A toy's battery ball charges through a micro USB socket in a round recess. The recess needs a cover that a child can open with a fingernail and cannot lose, since a loose one would be a small part.

From the ball's centre, along the recess's axis: skin radius 27 mm, recess 13 mm wide with its floor at 24.4 mm, and the inside of the wall at 23.2 mm. The socket's mouth is level with the floor, on the axis. A 1.6 mm hole goes through the wall, 4.9 mm to one side. Behind it are 20 mm of free room, reachable only before the ball is closed.

Opened, the cover must travel at least 10 mm outward and then swing aside, so that a plug fits. It will be opened every few days for years. 40,000 a year.

Cover and leash can be one piece if the material is soft, so this is a TPE injection moulding.

The disc is 13.3 mm across in the 13 mm recess and holds by that squeeze. Its lower edge tapers to 12.6 mm to find the way in. It stands 0.1 mm off the floor and follows the ball's curve. A nail tab stands opposite the tether, where the free side should lift first. A notch cut in the rim would be a step open at the top, with 1 mm of rim left below it, so a nail would find no edge to lift. The tab is 6 mm wide and 1.2 mm thick, and runs from 3 mm to 9 mm off the axis with its flat underside at 26.25 mm. The disc's top is at 26.27 mm at the rim, so no slit is left under the tab there, and at 26.93 mm where the tab starts, so the tab is rooted 0.7 mm deep. At the tab's tip the ball's skin has fallen to 25.46 mm, which leaves 0.8 mm for the nail. The tip stands 2 mm proud of the ball.

The tether is 1.4 mm thick and slides in the 1.6 mm hole. Its barb sits 10.1 mm behind the wall, which gives the travel asked for. The barb is 2.6 mm wide but only 1.5 mm thick: it folds through the hole once, then catches by 0.5 mm on two sides. Beyond it, 4 mm of plain tail gives the assembler something to pull, and stays on.

Two plates part through the tether's middle, which is the tab's middle too, so neither barb nor tab needs a slide. The barb's pull-out force is to be tested.

The model, in FreeCAD:

```python
"""USB cover. It is pressed into its recess, and pulls out on a tether whose flat barb stays behind the wall. The end beyond the barb is gripped to draw it through."""

import FreeCAD as App
import Part
from FreeCAD import Vector

M = 8  # ample width for the box that flattens the barb
BALL_R = 27
KEY_PAD = 23.2
USB_D = 13
USB_FLOOR = 24.4
TAIL_Z, TAIL_D, TAIL_BARB, TAIL_BARB_T, TAIL_GRIP, COVER_PULL = 4.9, 1.4, 2.6, 1.5, 4, 10  # the cover's tether
TAB_Z, TAB_AT, TAB_L, TAB_W, TAB_T = 26.25, 6, 6, 6, 1.2  # the nail tab: its underside lies just below the top of the disc's rim


def section(*points):
    corners = [Vector(x, 0, z) for x, z in points]
    return Part.Face(Part.makePolygon(corners + corners[:1]))


under, r, barb = USB_FLOOR + 0.1, USB_D / 2, KEY_PAD - COVER_PULL - 0.1
nose = barb - 2.5
tail = section((0, under), (TAIL_D / 2, under), (TAIL_D / 2, barb), (TAIL_BARB / 2, barb), (TAIL_BARB / 2, barb - 0.5), (TAIL_D / 2, nose),
               (TAIL_D / 2 - 0.1, nose - TAIL_GRIP), (0, nose - TAIL_GRIP)).revolve(Vector(0, 0, 0), Vector(0, 0, 1), 360)
tail = tail.common(Part.makeBox(TAIL_BARB_T, M, BALL_R, Vector(-TAIL_BARB_T / 2, -M / 2, 0)))

cover = section((0, under), (r - 0.2, under), (r + 0.15, under + 0.4), (r + 0.15, BALL_R + 1),
                (0, BALL_R + 1)).revolve(Vector(0, 0, 0), Vector(0, 0, 1), 360)
cover = cover.common(Part.makeSphere(BALL_R + 0.1))
cover = cover.fuse(tail.translated(Vector(0, TAIL_Z, 0)))
tab = Part.makeBox(TAB_W, TAB_L, TAB_T, Vector(-TAB_W / 2, -TAB_AT - TAB_L / 2, TAB_Z))
cover = cover.fuse(tab).removeSplitter()  # it overhangs the ball's falling skin, so that a nail gets under it

result = cover
Part.show(result)
```
